Close the outer end of a drone's left foreplane, which is hollow between two 0.7 mm plastic skins. Taking y from the aircraft's centre plane and x forward from the trailing edge, the skins end at y = 332.8 mm, where the section is 112 mm long, 12% thick and 2% cambered (NACA 2412), thickened in proportion to the distance from the nose so that the trailing edge is 1.7 mm high; an 8 mm carbon spar ends at y = 332.5, centred at x = 82 and 2 mm above the chord line, and the foreplane may reach y = 340 at most. The piece must keep the skins' ends in shape and tie them to the spar; it sees little more than handling, sunlight and 70 °C, and 60 are needed a year.

This is a lid with a plug behind it, small and lightly loaded. I print it in ASA, the outer face flat on the bed, so it needs no support and the visible face comes out flat.

The lid is 2 mm thick, from y = 333 to 335, and has the foreplane's full outline, so it covers the cut edges of the skins with a 0.2 mm gap. The plug reaches 3 mm inward and is 0.1 mm smaller than the skins' inside all round, for glue; it holds both skins to the right section.

It stops 12 mm ahead of the trailing edge, where only about 3 mm of height is left, and 5 mm short of the nose. An 8.3 mm socket goes through the plug but not the lid. The spar enters it by 2.5 mm and has 0.5 mm left before the lid, so the spar can't hold the lid off the skins. About 2 mm of plastic remains above and below the socket.

CAD program (CadQuery, mm):

```python
"""Left canard tip."""

import math
import cadquery as cq

CANARD_SKIN = 0.7
GLUE = 0.1
PRINT_PLAY = 0.3
TRAILING_GAP = 0.15  # half the glue line in a trailing edge
UPPER, LOWER = 1, -1

# In the canard's own frame x runs forward from the trailing edge, y outboard and z across the thickness.
ROWS = ((0, 208, 0.095, 0.01), (335, 112, 0.12, 0.02))  # span, chord, thickness and camber of four-digit NACA sections
SWEEP = 16  # of the leading edge
TIP = ROWS[-1][0]
CAP = 2
CAP_SPIGOT = 3
EDGE_DEPTH = 5
RIB_TAIL = 12
RIB_NOSE = EDGE_DEPTH + GLUE
CANARD_SPAR = (82, 2, 8)
FAR = 3000


def foil(row, side, depth, count):
    """Points of one side of a row, from the leading to the trailing edge, depth under the surface."""
    _, chord, thickness, camber = row

    def point(u):
        half = 5 * thickness * (0.2969 * math.sqrt(u) - 0.126 * u - 0.3516 * u**2 + 0.2843 * u**3 - 0.1036 * u**4)
        mean = camber / 0.16 * (0.8 * u - u * u) if u < 0.4 else camber / 0.36 * (0.2 + 0.8 * u - u * u)
        return chord * (1 - u), chord * (mean + side * half) + side * (CANARD_SKIN + TRAILING_GAP) * u

    points = []
    for u in [(k / count) ** 2 for k in range(count + 1)]:
        (x, z), (x0, z0), (x1, z1) = point(u), point(max(u - 1e-8, 0)), point(min(u + 1e-8, 1))
        stretch = (1 - u) / math.cos(math.radians(SWEEP))  # a swept skin is thicker along the chord
        inward = (z0 - z1) * side * stretch, (x1 - x0) * side * bool(u)
        step = depth / math.hypot(*inward)
        points.append((x + step * inward[0] * stretch, z + step * inward[1]))
    return points


def aerofoil(span, side, depth=0, count=16):
    """One side of the section at any span, blended from the rows."""
    weights = [math.prod((span - other[0]) / (row[0] - other[0]) for other in ROWS if other != row) for row in ROWS]
    columns = zip(*(foil(row, side, depth, count) for row in ROWS))
    return [tuple(sum(w * p[i] for w, p in zip(weights, column)) for i in (0, 1)) for column in columns]


def chord(span, depth=0):
    return aerofoil(span, UPPER, depth)[0][0]


def across(span):
    """The plane of a section, facing inboard."""
    return cq.Workplane("XZ", origin=(0, span, 0))


def section(plane, span, depth=0):
    """Draws the closed section at a span on the given workplane."""
    upper, lower = (aerofoil(span, side, depth) for side in (UPPER, LOWER))
    parameters = list(range(len(upper)))
    return (
        plane.spline(upper, parameters=parameters)
        .lineTo(*lower[-1])
        .spline(lower, parameters=parameters)
        .wire()
    )


shoulder = TIP - CAP
cap = section(across(TIP), TIP - CAP / 2).extrude(CAP)

# The room inside the skins, less the glue, cut off short of both edges
end = chord(shoulder, CANARD_SKIN) - RIB_NOSE
room = cq.Workplane("XY", origin=(RIB_TAIL, 0, 0)).box(end - RIB_TAIL, FAR, FAR, centered=(False, True, True))
x, z, d = CANARD_SPAR
socket = across(shoulder).moveTo(x, z).circle((d + PRINT_PLAY) / 2).extrude(CAP_SPIGOT)
spigot = section(across(shoulder), shoulder, CANARD_SKIN + GLUE).extrude(CAP_SPIGOT).intersect(room).cut(socket)

result = cap.union(spigot)
```
